- One of two supports that hang a payload rail below a drone's hub.
- Datum is the rail's axis, which is horizontal. The rail is a 10 mm tube.
- The rail sits in a bought rubber ring made for a 14 mm hole in a 6 mm plate; the ring's lips are 16 mm across.
- Above: the hub plate's flat underside, 10.5 mm over the axis. The plate is 1.9 mm thick, with two 3.4 mm holes 8.5 mm to either side of the axis. M3 x 6 screws come down through them.
- Worst load: 24 N downward, in a 3 g landing.
- Works outdoors, and should be light.
- Yearly need: 80.

The rubber ring dictates a 14 mm bore and a 6 mm thickness, which makes this a flat profile milled from aluminium 6061-T6 bar. The two screw holes are drilled and tapped from the top face.

Strength hardly matters. Below the bore the metal is 3 mm thick, and 24 N over two sections of 3 x 6 mm is 0.7 MPa. The screws set the size instead. The top is 23 mm wide, leaving 1.5 mm outside each M3 thread, and the sides then draw in to a round lower end of 10 mm radius to save weight.

The screws reach 4.1 mm into the hanger. I cut 5 mm of thread in a hole drilled 6 mm deep, and about 1.5 mm of metal remains between the hole and the bore. The ring's lips clear the hub by 2.5 mm. Black anodising protects the piece outdoors.

CAD program (CadQuery, mm):

```python
"""Rail hanger. The rail along y."""

import cadquery as cq

SIDES = (1, -1)
PITCH = {2.5: 0.45, 3: 0.5, 4: 0.7, 6: 1}
DRILL_POINT = 0.3  # height of a 118 degree point, over the diameter
RAIL_DROP = 10.5
HANGER_T = 6
HANGER_W = 23
HANGER_BORE = 14
HANGER_SCREW = 8.5
HANGER_THREAD = 5
HANGER_DRILL = 6


def tapped(d, thread, depth):
    """A blind tapped hole with the drill's point, down from the origin."""
    drill = d - PITCH[d]
    return (
        cq.Workplane("XZ")
        .polyline([
            (0, 0),
            (d / 2, 0),
            (d / 2, -thread),
            (drill / 2, -thread),
            (drill / 2, -depth),
            (0, -depth - DRILL_POINT * drill),
        ])
        .close()
        .revolve(360, (0, 0), (0, 1))
    )


hanger = (
    cq.Workplane("XZ")
    .polyline([
        (HANGER_W / 2, RAIL_DROP),
        (-HANGER_W / 2, RAIL_DROP),
        (-HANGER_W / 2, 3),
        (-9.5, -3),
        (9.5, -3),
        (HANGER_W / 2, 3),
    ])
    .close()
    .extrude(HANGER_T / 2, both=True)
    .edges("|Y")
    .edges(">>Z[1]")
    .fillet(6)
)
hanger = hanger.union(
    cq.Workplane("XZ").circle(RAIL_DROP - 0.5).extrude(HANGER_T / 2, both=True)
)
hanger = hanger.cut(
    cq.Workplane("XZ").circle(HANGER_BORE / 2).extrude(HANGER_T, both=True)
)
for s in SIDES:
    hanger = hanger.cut(
        tapped(3, HANGER_THREAD, HANGER_DRILL).translate((s * HANGER_SCREW, 0, RAIL_DROP))
    )

result = hanger
```
